- Keeps dust in the bin of a robot vacuum when the fan is off and the bin is carried to the waste. It opens by suction alone.
- Datum: middle of the inlet's lower edge, on the inner face of the bin's front wall.
- Inlet: 90 mm wide, 12 mm high. The wall leans inward toward its foot by 0.6°.
- Posts stand on the wall 46.5 mm to each side of the middle. The bin's floor is 3 mm below the datum; a filter tray hangs 17 mm above it.
- It must swing well clear, by 60° or more, at 30 Pa.
- Fluff and grit pass it all day; the bin may be rinsed.
- Quantity: 100,000 a year.

Thirty pascals is very little, so the flap has to be its own hinge, and thin. I cut it from 0.3 mm natural rubber sheet and stick its upper edge to the wall.

About 14 mm hangs free. With a modulus near 1.5 MPa, 30 Pa would turn the tip by 30e-6 x 14³ / (6 x 1.5 x 0.3³/12) = 4 rad in small-angle terms, so it simply folds open. At 1 mm thick the same sum gives 0.11 rad, about 6°, and the inlet would stay nearly shut.

The sheet is 92 x 18 mm. It overlaps the inlet by 1 mm at each side and 1.5 mm below, and leaves 4.5 mm above for the adhesive. The posts stay 0.5 mm away. Because the wall leans inward at its foot, the flap rests on it by its own weight when the air stops.

The part in build123d (millimetres):

```python
"""Flap, drawn lying flat: x runs across the inlet, y up the wall from 23 mm below the brief's datum, z from the wall into the bin."""

import math
from build123d import *

DRAFT = 0.6
INLET_Y = 45
INLET_Z = (23, 35)
TRAY_Z = 40
FLAP_T = 0.3  # a film that 30 Pa lift to 70 degrees


def rect(x0, x1, y0, y1, radius=0):
    with BuildSketch() as sketch:
        with Locations(((x0 + x1) / 2, (y0 + y1) / 2)):
            Rectangle(abs(x1 - x0), abs(y1 - y0))
        if radius:
            fillet(sketch.vertices(), radius)
    return sketch.sketch


def drawn(sketches, z0, z1, mode=Mode.ADD, draft=DRAFT, plane=Plane.XY):
    """Extrudes sketches from z0 to z1; they narrow on the way by the draft."""
    way = plane.z_dir * math.copysign(1, z1 - z0)
    faces = [plane.offset(z0) * face for sketch in (sketches if isinstance(sketches, list) else [sketches]) for face in sketch.faces()]
    solids = [extrude(face, abs(z1 - z0), way, mode=Mode.PRIVATE).solid() for face in faces]
    if draft:
        root = Plane(plane.offset(z0).origin, z_dir=way)
        solids = [solid.draft([face for face in solid.faces() if abs(face.normal_at().dot(way)) < 0.5], root, draft) for solid in solids]
    add(solids, mode=mode)


def plain(sketches, z0, z1, mode=Mode.ADD, plane=Plane.XY):
    return drawn(sketches, z0, z1, mode, 0, plane)


with BuildPart() as flap:
    plain(rect(-INLET_Y - 1, INLET_Y + 1, INLET_Z[0] - 1.5, TRAY_Z - 0.5, 1), 0, FLAP_T)

result = flap.part
```
